Small hinge pin for the finger joints of a hand prosthesis: four to a hand, 600 a year.

The joint is a nylon fork with a nylon tongue in it. Measure along the hinge from the middle of the fork's gap. The tongue is 8.5 mm wide with a 3 mm reamed hole. The fork's cheeks stand from 4.5 mm outward on both sides and have 2.9 mm reamed holes. They have flat seats at 6.5 mm on one side and 5.9 mm on the other, each in a 4.6 mm round recess. The fork's outside is at 7.5 mm in one joint of each finger and at 7 mm in the other. In the wider fork the tongue reaches only 2 mm toward the 6.5 mm seat; a boss on that cheek, with the same 2.9 mm hole, comes in to 2.25 mm beside it. A bought M2x4 pan-head screw, 4 mm across the head, closes the hinge from the 5.9 mm side. Tightening it must not pinch the fork on the tongue. When the fingertip is pushed backward, the tongue pulls on the pin with about 190 N. The joint swings 90° many thousand times, in sweat and soapy water.

A plain screw through the fork would squeeze the cheeks onto the tongue. A barrel with its own head avoids that: it is 12.4 mm long, exactly the distance between the two seats, so the screw tightens on the barrel's end and the fork stays free.

The barrel is 2.9 mm in diameter, 0.1 mm under the tongue's hole. Its head is 4.2 mm across and 1 mm thick, which ends flush in the wider fork and stands 0.5 mm proud of the narrower one. The M2 thread is 5 mm deep, and the tap drill goes 1 mm further.

A smooth barrel would turn while the screw is tightened, since its head has no slot. So it has a straight knurl under the head, 2 mm long and 3.1 mm over its 18 ridges, which is pressed into the cheek's 2.9 mm hole and ends 0.25 mm short of the tongue. The screw is tightened to 0.15 N m, which is 100 N at the ridges' radius of 1.5 mm. They stand 0.1 mm deep in the nylon over at least 1.7 mm of their length, together about 3 mm², so the nylon bears about 33 MPa; it yields at about 45 MPa.

190 N on the tongue bends the pin with about 300 N mm near the middle. There the threaded hole leaves a tube of 2.9 by 2 mm, so the stress is about 160 MPa, which 303 stainless bears. A 2.5 mm barrel round the same thread would see about 330 MPa. It is turned from bar, and the steel resists sweat.

CAD program (CadQuery, mm):

```python
"""Finger barrel."""

import cadquery as cq

BARREL_HEAD_T = 1
FINGER_BARREL_D = 2.9
FINGER_HEAD_D = 4.2
FINGER_KNURL_L, FINGER_KNURL_D, FINGER_KNURL_RIDGES = 2, 3.1, 18  # under the head: it holds the barrel while its screw is tightened
FINGER_THREAD_L = 5
BARREL_SEAT_Y, SCREW_SEAT_Y = -6.5, 5.9  # takes an ISO 7045 M2 head
FINGER_DRILL_L = FINGER_THREAD_L + 1
FINGER_BARREL_L = SCREW_SEAT_Y - BARREL_SEAT_Y


def barrel(d, length, head_d, thread_d, thread_l):
    """Female half of a male/female fastener: head under z = 0, barrel along +Z."""
    return (
        cq.Workplane("XZ")
        .polyline([(0, -BARREL_HEAD_T), (head_d / 2 - 0.2, -BARREL_HEAD_T), (head_d / 2, 0.2 - BARREL_HEAD_T), (head_d / 2, 0), (d / 2, 0),
                   (d / 2, length - 0.4), (d / 2 - 0.15, length), (0, length)])
        .close()
        .revolve(360, (0, 0, 0), (0, 1, 0))
        .faces(">Z")
        .workplane(origin=(0, 0, length))
        .hole(thread_d, thread_l)
    )


# ridges of the straight knurl, 0.5 mm pitch
ridges = (
    cq.Sketch()
    .parray(FINGER_KNURL_D / 2, 0, 360, FINGER_KNURL_RIDGES)
    .polygon([(0, 0), (-0.2, 0.2), (-0.2, -0.2), (0, 0)])
)
knurl = cq.Workplane("XY").placeSketch(ridges).extrude(FINGER_KNURL_L)

# the tap drill goes further
floor = FINGER_BARREL_L - FINGER_DRILL_L
drill = (
    cq.Workplane("XZ")
    .polyline([(0, floor - 0.48), (0.8, floor), (0.8, FINGER_BARREL_L), (0, FINGER_BARREL_L)])
    .close()
    .revolve(360, (0, 0, 0), (0, 1, 0))
)

result = (
    barrel(FINGER_BARREL_D, FINGER_BARREL_L, FINGER_HEAD_D, 2, FINGER_THREAD_L)
    .union(knurl)
    .cut(drill)
)
```
